Each axis of a truck's water monitor is turned, and held without power, by a worm. Design the wheel that it drives against.

- Worm: hardened and polished steel, one start, module 1.5, 18 mm pitch diameter, 20° pressure angle, thread thinned by 0.06 mm. Its axis lies 42.75 mm from the wheel's.
- Ratio 45:1.
- Torque 45 N m in use, 53 N m at stall. Up to 24°/s, in short moves, in grease.
- The wheel sits on a spindle of 51.94 mm with a 6 mm key, whose top is 27.5 mm from the axis.
- It is clamped with 17 kN between a bearing's inner ring at 0 and a stop ring at 16 mm. The worm's axis is at 9 mm.
- The housing is later lowered over the wheel through a 72 mm bore.
- Yearly need: 1,200.

Sliding under load against hardened steel calls for phosphor bronze. At stall the teeth carry 53 N m/0.03375 m = 1.57 kN, and that decides their form. Straight teeth would touch the round worm at a point. These are throated: a hob of the worm's size is fed in radially, so that each tooth wraps the worm and touches it along a line.

Forty-five teeth of module 1.5 give a 67.5 mm pitch diameter, which fits the centre distance. The tips are cut to 71.2 mm, so the wheel passes the 72 mm bore with 0.4 mm all round. The face is 9.5 mm wide, centred on the worm. The teeth are thinned by 0.12 mm, which with the worm's 0.06 mm gives 0.18 mm of backlash.

Hubs of 58.4 and 60 mm fill the 16 mm between the clamped neighbours. The lower one leaves 1.3 mm at the keyway's corners. That is thin, but the clamp's friction is meant to carry the torque, with the key behind it. At a friction of 0.12 each clamped face holds 17,000 N × 0.12 × 0.027 m = 55 N m, just above the 53 N m at stall.

The part in build123d (millimetres):

```python
"""Worm wheel. The face on the bearing's inner ring, the brief's 0, lies at z = 10 here."""

import math
from build123d import *

MODULE, TEETH, PRESSURE_ANGLE, BACKLASH = 1.5, 45, 20, 0.12
WORM_PITCH_D = 18
LEAD_ANGLE = math.degrees(math.atan(MODULE / WORM_PITCH_D))
WHEEL_R = MODULE * TEETH / 2
FLANK = math.tan(math.radians(PRESSURE_ANGLE))
WORM_Z = 19
WHEEL_FACE = 9.5
THROAT_ARC, WHEEL_TIP_R = 10, 35.6  # the teeth wrap the worm on this radius, and touch it in lines across their face
WHEEL_Z = 10
RING_Z = 26
HUB_BORE_R = 26
KEY_W = 6
KEYWAY_TOP = 27.7
RING_HUB_R = 30
WHEEL_THROAT = [(WHEEL_TIP_R, WORM_Z - 2.3), (35, WORM_Z, WORM_PITCH_D / 2 - MODULE), (WHEEL_TIP_R, WORM_Z + 2.3)]
WHEEL_BLANK = [(29.2, WHEEL_Z), (29.2, WORM_Z - WHEEL_FACE / 2), (WHEEL_TIP_R, WORM_Z - WHEEL_FACE / 2), *WHEEL_THROAT, (WHEEL_TIP_R, WORM_Z + WHEEL_FACE / 2),
               (RING_HUB_R, WORM_Z + WHEEL_FACE / 2), (RING_HUB_R, RING_Z)]


def polar(radius, angle):
    return radius * math.cos(math.radians(angle)), radius * math.sin(math.radians(angle))


def outline(points, plane):
    """A sketch through the corners; a third number rounds that corner."""
    points = [p for p, q in zip(points, [*points[1:], points[0]]) if p[:2] != q[:2]]
    with BuildSketch(plane) as sketch:
        Polygon(*[p[:2] for p in points], align=None)
        for p in points:
            if len(p) > 2:
                fillet(sketch.vertices().sort_by_distance((p[0], p[1], 0))[0], p[2])
    return sketch.sketch


def half_section(points, about=Plane.XY):
    """The half section through (radius, height) corners, to revolve about a plane's normal."""
    return outline(points, Plane(about.origin, x_dir=about.x_dir, z_dir=-about.y_dir))


def hub_bore(low, high):
    return [(HUB_BORE_R + 0.5, high), (HUB_BORE_R, high - 0.5), (HUB_BORE_R, low + 0.3), (HUB_BORE_R + 0.3, low)]


def keyway_sketch(z):
    with BuildSketch(Plane.XY.offset(z)) as sketch:
        Rectangle(KEYWAY_TOP, KEY_W, align=(Align.MIN, Align.CENTER))
    return sketch.sketch


def throat_rise(z):
    """How far the teeth stand out at that distance from the wheel's centre plane."""
    return THROAT_ARC - math.sqrt(THROAT_ARC ** 2 - z ** 2)


def tooth_gap_sketch(z):
    """The involute gap beside the tooth on x, at that distance from the centre plane."""
    base, root = WHEEL_R * math.cos(math.radians(PRESSURE_ANGLE)), WHEEL_R - 1.25 * MODULE + throat_rise(z)
    involute = lambda r: math.degrees(math.tan(math.acos(base / r)) - math.acos(base / r))
    half = lambda r: 90 / TEETH + math.degrees((BACKLASH / 2 - throat_rise(z) * FLANK) / WHEEL_R) - involute(WHEEL_R) + involute(r)
    middle = 180 / TEETH + math.degrees(z * math.tan(math.radians(LEAD_ANGLE)) / WHEEL_R)
    radii = [root + (WHEEL_TIP_R + 0.4 - root) * share for share in (0, 0.2, 0.55, 1)]
    with BuildSketch(Plane.XY.offset(WORM_Z + z)) as sketch:
        with BuildLine():
            for side in (-1, 1):
                Spline(*[polar(r, middle + side * half(r)) for r in radii])
            for r in (radii[0], radii[-1]):
                Line(polar(r, middle - half(r)), polar(r, middle + half(r)))
        make_face()
    return sketch.sketch


with BuildPart() as gap:
    loft([tooth_gap_sketch((WHEEL_FACE / 2 + 0.2) * k / 3) for k in range(-3, 4)])
with BuildPart() as wheel:
    revolve(half_section([*WHEEL_BLANK, *hub_bore(WHEEL_Z, RING_Z)]), Axis.Z)
    with PolarLocations(0, TEETH):
        add(gap.part, mode=Mode.SUBTRACT)
    extrude(keyway_sketch(WHEEL_Z), RING_Z - WHEEL_Z, mode=Mode.SUBTRACT)

result = wheel.part
```
